A reception robot's body is made of a front and a back shell, 4 mm thick, whose edges stand 1.5 mm apart down each flank. Your part joins them from behind, between 364 and 678 mm above the floor. Another joining piece ends at 364 mm; stay 1.5 mm clear of it.

Outer skin, as height: half width / half depth / superellipse exponent, each half centred 10 mm past the seam:

- 340: 206 / 186 / 2.15
- 440: 199 / 167 / 2.3
- 540: 195 / 153 / 2.35
- 660: 194 / 146 / 2.3
- 780: 195 / 140 / 2.3

Frame and wiring take everything within 150 mm of the middle. A visitor leaning on the shoulder can send 200 N down one flank. The gap gets filled later and must not open. 200 a year.

The seam needs a backing that fits both shells and gives glue enough area. A 36 mm wide strap does that: 17 mm laps under each half once the gap is taken off. What one shell hands to the other passes through both laps in turn, so over 312 mm of length 200 N shears each lap with about 0.04 MPa.

The outer face copies the inside of the skin, 0.15 mm away for the glue line. That double curve would need a mould or long milling, so I print it in PETG.

The back is one flat plane, 189 mm from the middle at the foot and 180 mm at the top. It follows the body's taper and serves as the printing face, so no supports are needed. Along the seam the strap is 7 to 11 mm thick, stiff enough to hold both edges level.

The part in CadQuery (millimetres):

```python
"""Seam rib. It lies on its flat back: X runs up the body, Z points outward, and the origin is on the back's middle line, 364 above the floor."""

import math
import cadquery as cq

HEM, TOP = 50, 998
WALL = 4
BOND = 0.15  # glue line behind the formed walls
GAP = 1.5
PAST = 10  # each half's section is centred this far past the parting, for draft
TRUNK = [(10, 220, 220, 2.0), (130, 220, 218, 2.0), (240, 214, 205, 2.05), (340, 206, 186, 2.15), (440, 199, 167, 2.3), (540, 195, 153, 2.35),
         (660, 194, 146, 2.3), (780, 195, 140, 2.3), (900, 197, 131, 2.3), (TOP, 197, 122, 2.3), (1050, 196, 116, 2.3)]
RIB_W, RIB_TO = 36, 990  # the straps behind the side seams, from the hem to 990 above the floor: 17 of lap under each half
RIB_BACK = [(210, HEM), (189, 364), (180, 678), (178, RIB_TO)]  # their flat backs: half width and height at each end of the three lengths


def polar(r, angle):
    return r * math.cos(math.radians(angle)), r * math.sin(math.radians(angle))


def half_section(z, a, b, n):
    points = []
    for k in range(17):
        c, s = polar(1, 180 * k / 16)
        r = (abs(c) ** n + abs(s) ** n) ** (-1 / n)
        points.append(cq.Vector(a * r * c, PAST - (b + PAST) * r * s, z))
    step = math.pi * (b + PAST) / 16
    curve = cq.Edge.makeSpline(points, tangents=[cq.Vector(0, -step, 0), cq.Vector(0, step, 0)], parameters=list(range(17)), scale=False)
    return cq.Wire.assembleEdges([curve, cq.Edge.makeLine(points[-1], points[0])])


def trunk(inset=0.0):
    """One half of the column, facing -Y, so far inside the outer skin."""
    return cq.Solid.makeLoft([half_section(z, a - inset, b - inset, n) for z, a, b, n in TRUNK])


def rib_back(n):
    """The flat back of a seam rib, counted from the hem; its Z points outward."""
    (x0, z0), (x1, z1) = RIB_BACK[n:n + 2]
    return cq.Plane(origin=(x0, 0, z0), xDir=(x1 - x0, 0, z1 - z0), normal=(z1 - z0, 0, x0 - x1))


n = 1

(x_foot, foot), (x_top, top) = RIB_BACK[n:n + 2]
x_low = x_foot + (x_top - x_foot) * GAP / (top - foot)
strap = (
    cq.Workplane("XZ")
    .polyline([(x_low, foot + GAP), (300, foot + GAP), (300, top), (x_top, top)])
    .close()
    .extrude(RIB_W / 2)
    .intersect(cq.Workplane(obj=trunk(WALL + BOND)))
    .mirror("XZ", union=True)
)

result = cq.Workplane(obj=strap.val().moved(cq.Location(rib_back(n)).inverse))
```
